This shaft carries the gear and propeller of one rotor on a toy quadcopter. Heights in mm from the upper face of its retaining clip, called the thrust face.

- Turns in two bronze bushes, bore 1.54, at 0.15 to 2.15 and 5.4 to 7.4. It goes in from above.
- A DIN 6799 clip for a 1.2 groove, 0.3 thick, sits just under the thrust face and takes 0.26 N of lift.
- The gear's underside is at 8.15. It is pressed on from above to a firm stop, in a 1.42 bore 4.6 deep. It drives the propeller directly.
- Tooth load: 1.2 N sideways at 9.4, at up to 11,700 rpm.
- Indoor air, no maintenance.
- 800,000 a year.

No drive torque passes through this shaft, so it only has to stay straight and run smoothly. Drawn stainless wire, 1.5 mm thick, already has the surface for the bushes and does not rust.

The tooth load overhangs the upper bush's middle by 3 mm: 1.2 × 3 = 3.6 N mm, or about 11 MPa in bending.

The gear's stop is a collar 2.4 mm across and 0.6 mm high. It holds about 1.5 mm of wire, roughly one diameter, so one blow can upset it. At this volume heading beats turning the whole length down from thicker bar.

The collar ends 0.15 mm above the upper bush, which gives the shaft free play. Above it, 4.2 mm is knurled to grip the gear, and stops short of the bore's end.

The lower end stays plain, with a chamfer, so it drops through the bushes. The clip's groove is 0.35 mm wide, with 0.8 mm of shaft below the clip.

CAD program (FreeCAD, mm):

```python
"""Propeller shaft."""

import FreeCAD as App
import Part
from FreeCAD import Vector

GEAR_Z = 24.1
SHAFT_D, SHAFT_COLLAR, SHAFT_COLLAR_H, SHAFT_GRIP, SHAFT_TAIL = 1.5, 2.4, 0.6, 4.2, 0.8  # the gear is pressed down to the collar
CLIP_GROOVE = 1.2
CLIP_T = 0.3
CLIP_PLAY = 0.05
BUSH_PROUD = 0.3
END_FLOAT = 0.15
BEARING_BOTTOM = 16.4
SHAFT_Z = BEARING_BOTTOM - BUSH_PROUD - END_FLOAT  # the thrust face of the shaft's clip


def shaft_profile():
    """Radius and height, from the clip's thrust face. Only the plain end passes the bushes; the end above the collar is knurled, and drawn plain"""
    r, collar, seat, tail = SHAFT_D / 2, SHAFT_COLLAR / 2, GEAR_Z - SHAFT_Z, -CLIP_T - SHAFT_TAIL
    return [(0, tail), (r - 0.15, tail), (r, tail + 0.3), (r, seat - SHAFT_COLLAR_H), (collar, seat - SHAFT_COLLAR_H), (collar, seat), (r, seat),
            (r, seat + SHAFT_GRIP - 0.3), (r - 0.15, seat + SHAFT_GRIP), (0, seat + SHAFT_GRIP)]


points = [Vector(x, 0, z) for x, z in shaft_profile()]
profile = Part.Face(Part.makePolygon(points + points[:1]))
shaft = profile.revolve(Vector(0, 0, 0), Vector(0, 0, 1), 360)

groove_base = Vector(0, 0, -CLIP_T)
groove = Part.makeCylinder(SHAFT_D, CLIP_T + CLIP_PLAY, groove_base).cut(
    Part.makeCylinder(CLIP_GROOVE / 2, CLIP_T + CLIP_PLAY, groove_base))

result = shaft.cut(groove)
Part.show(result)
```
